Please design the post on which a handcuff key turns inside the lock. The key is the common type: barrel 3.4 mm outside, bore 2.0 mm and 6.0 mm deep, with a 3 mm long bit flush with the barrel's end.

The post is fixed in the closed cheek, which is 2.5 mm thick with a 2.6 mm hole. From that cheek's inner face, the lock parts that the bit must turn lie between 0.15 and 4.15 mm. The opposite cheek, with the keyhole, runs from 4.3 to 6.8 mm; nothing may stand out of it.

The key should find the post easily, stop at the right depth and turn without wobble. The post must not come loose when the key is forced. It is fitted before the case is closed, so both sides of its cheek are open. 100,000 a year, in wet and sweaty use.

The bore sets the bearing: 1.8 mm in diameter, with 0.2 mm of play for plating and dirt. The post ends 6.2 mm from the cheek, inside the keyhole and 0.6 mm below its outer face, so the barrel meets it on entering. Its end is domed to guide the key on.

A collar, 3.4 mm across and 0.5 mm high, stops the barrel. Above it stand 5.7 mm of post, less than the 6 mm bore, so the key seats on the collar and not on the tip. The bit then works from 0.5 to 3.5 mm, within the lock parts.

Through the cheek the shank is 2.5 mm. Its tail is riveted over outside into a 3.4 mm domed head, clamping the cheek against the collar. That needs soft metal, so the post is cold headed from 23MnB4, nickel plated and left unhardened.

CAD program (CadQuery, mm):

```python
"""Key post. Z = 0 is the inner face of its cheek; the post points into the lock, toward -Z, and the riveted head is on +Z."""

import math

import cadquery as cq

PLATE_T = 2.5
PIN_D = 2.5
POST_HEAD, POST_HEAD_H = 3.4, 0.9
POST_COLLAR, POST_COLLAR_H = 3.4, 0.5
POST_D, POST_L = 1.8, 6.2  # takes the 2 mm bore of the common cuff key


def dome(across, height, z):
    """Middle point of the arc of a domed head that stands on z; a negative height hangs it below."""
    r = across / 2
    radius = (r**2 + height**2) / (2 * height)
    half_angle = math.atan(height / r)
    return (radius * math.sin(half_angle), z + height - radius * (1 - math.cos(half_angle)))


result = (
    cq.Workplane("XZ")
    .moveTo(0, -POST_L)
    .threePointArc(dome(POST_D, -0.5, 0.5 - POST_L), (POST_D / 2, 0.5 - POST_L))
    .lineTo(POST_D / 2, -POST_COLLAR_H)
    .lineTo(POST_COLLAR / 2, -POST_COLLAR_H)
    .lineTo(POST_COLLAR / 2, 0)
    .lineTo(PIN_D / 2, 0)
    .lineTo(PIN_D / 2, PLATE_T)
    .lineTo(POST_HEAD / 2, PLATE_T)
    .threePointArc(dome(POST_HEAD, POST_HEAD_H, PLATE_T), (0, PLATE_T + POST_HEAD_H))
    .close()
    .revolve(360, (0, 0, 0), (0, 1, 0))
)
```
